- One layer of a stepper motor's stator, which is also the motor's outer body. The stack is 54 mm long: 107 of these and one closing sheet.
- Datum: motor axis.
- Inside turns a rotor of 34.84 with 50 teeth, 0.92 wide; radial air gap 0.08.
- Eight poles, 45 degrees apart, each carry 23 turns of 0.7 wire in four layers, over 0.2 of insulation. A needle 2 mm thick lays the wire from inside the bore.
- The end bells are 56.4 square. Four M3 screws pass through at (25, 15.7) and every 90 degrees.
- M5 screw heads, 8.5 across, pass along the outside on a 47.14 square.
- Sheets must hold together before the screws are in, and the stack's ends must be square although strip is slightly wedge-shaped.
- The flux alternates at up to 830 Hz.
- 10.7 million a year.

At 10.7 million a year this is a progressive-die stamping, in 0.5 mm electrical steel. The bore is 35. Each pole ends in six teeth. At the rotor's 7.2 degree pitch they would span 38.9 degrees, but the pole has only 37.5 once the needle's 2.3 mm mouth is taken off. I set them at 6.9 degrees, and they fit.

The stems are 5 wide. Their flux splits both ways in the yoke, which therefore needs 2.5 and has at least 3.3 behind the slots. The corners are cut back 9.3 with a hollow radius of 5, which clears the M5 heads by 0.28.

Eight half-sheared pegs, 2 mm across, press into the pits of the next sheet with 0.02 of grip. They sit at the roots of the stems. Pegs, poles and screw holes all repeat every 90 degrees, so the die can turn the stack at each stroke and cancel the strip's wedge.

The model, in CadQuery:

```python
"""Stator sheet."""

import math

import cadquery as cq

FRAME = 56.4
RELIEF, RELIEF_R, SHOULDER_R = 9.3, 5, 2  # corner reliefs behind the mounting holes
TIE_X, TIE_Y, TIE_HOLE = 25, 15.7, 3.4
SHEET_T = 0.5
PEG_D, PEG_H, PEG_GRIP = 2, 0.25, 0.02  # half-sheared interlocks
POLES = 8
BORE = 35
STEM_W, SLOT_BACK, SHOE_BACK, SLOT_R, SLOT_MOUTH = 5, 24.9, 19.2, 0.6, 2.3
POLE_TEETH, POLE_PITCH, POLE_GAP_W, POLE_GAP_DEPTH = 6, 6.9, 1.22, 0.9
STATOR_PEG_R = 25.5
POLE_ANGLE = 360 / POLES
TIES = [(TIE_X, TIE_Y), (-TIE_Y, TIE_X), (-TIE_X, -TIE_Y), (TIE_Y, -TIE_X)]
SPARE_HOLES = [(-x, y) for x, y in TIES]


def frame():
    """The square with relieved corners that stack and bells share."""
    reliefs = (
        cq.Workplane("XY")
        .rarray(FRAME, FRAME, 2, 2)
        .rect(2 * RELIEF, 2 * RELIEF)
        .extrude(SHEET_T)
        .edges("|Z")
        .fillet(RELIEF_R)
    )
    return (
        cq.Workplane("XY")
        .rect(FRAME, FRAME)
        .extrude(SHEET_T)
        .cut(reliefs)
        .edges("|Z")
        .filter(lambda e: max(abs(e.Center().x), abs(e.Center().y)) > FRAME / 2 - 0.01)
        .fillet(SHOULDER_R)
    )


def winding_slots():
    """The eight slots between yoke, stems and shoes."""
    stems = (
        cq.Workplane("XY")
        .polarArray((SLOT_BACK + SHOE_BACK) / 2, 0, 360, POLES)
        .rect(2 * (SLOT_BACK - SHOE_BACK), STEM_W)
        .extrude(SHEET_T)
    )
    # the yoke side has its flats on the stems, the shoe side its corners
    return (
        cq.Workplane("XY")
        .polygon(POLES, 2 * SLOT_BACK, circumscribed=True)
        .polygon(POLES, 2 * SHOE_BACK / math.cos(math.pi / POLES))
        .extrude(SHEET_T)
        .cut(stems)
        .edges("|Z")
        .fillet(SLOT_R)
    )


sheet = (
    frame()
    .cut(cq.Workplane("XY").circle(BORE / 2).extrude(SHEET_T))
    .cut(winding_slots())
)

# slot mouths
sheet = sheet.cut(
    cq.Workplane("XY")
    .polarArray(SHOE_BACK, POLE_ANGLE / 2, 360, POLES)
    .rect(5, SLOT_MOUTH)
    .extrude(SHEET_T)
)

# gaps between the pole teeth
for gap in range(1, POLE_TEETH):
    sheet = sheet.cut(
        cq.Workplane("XY")
        .polarArray(BORE / 2, (gap - POLE_TEETH / 2) * POLE_PITCH, 360, POLES)
        .slot2D(2 * POLE_GAP_DEPTH, POLE_GAP_W)
        .extrude(SHEET_T)
    )

sheet = sheet.cut(
    cq.Workplane("XY")
    .pushPoints(TIES + SPARE_HOLES)
    .circle(TIE_HOLE / 2)
    .extrude(SHEET_T)
)

# interlocks: sockets below, pegs above
sheet = sheet.cut(
    cq.Workplane("XY")
    .polarArray(STATOR_PEG_R, 0, 360, POLES)
    .circle(PEG_D / 2)
    .extrude(PEG_H)
).union(
    cq.Workplane("XY", origin=(0, 0, SHEET_T))
    .polarArray(STATOR_PEG_R, 0, 360, POLES)
    .circle((PEG_D + PEG_GRIP) / 2)
    .extrude(PEG_H)
)

result = sheet
```
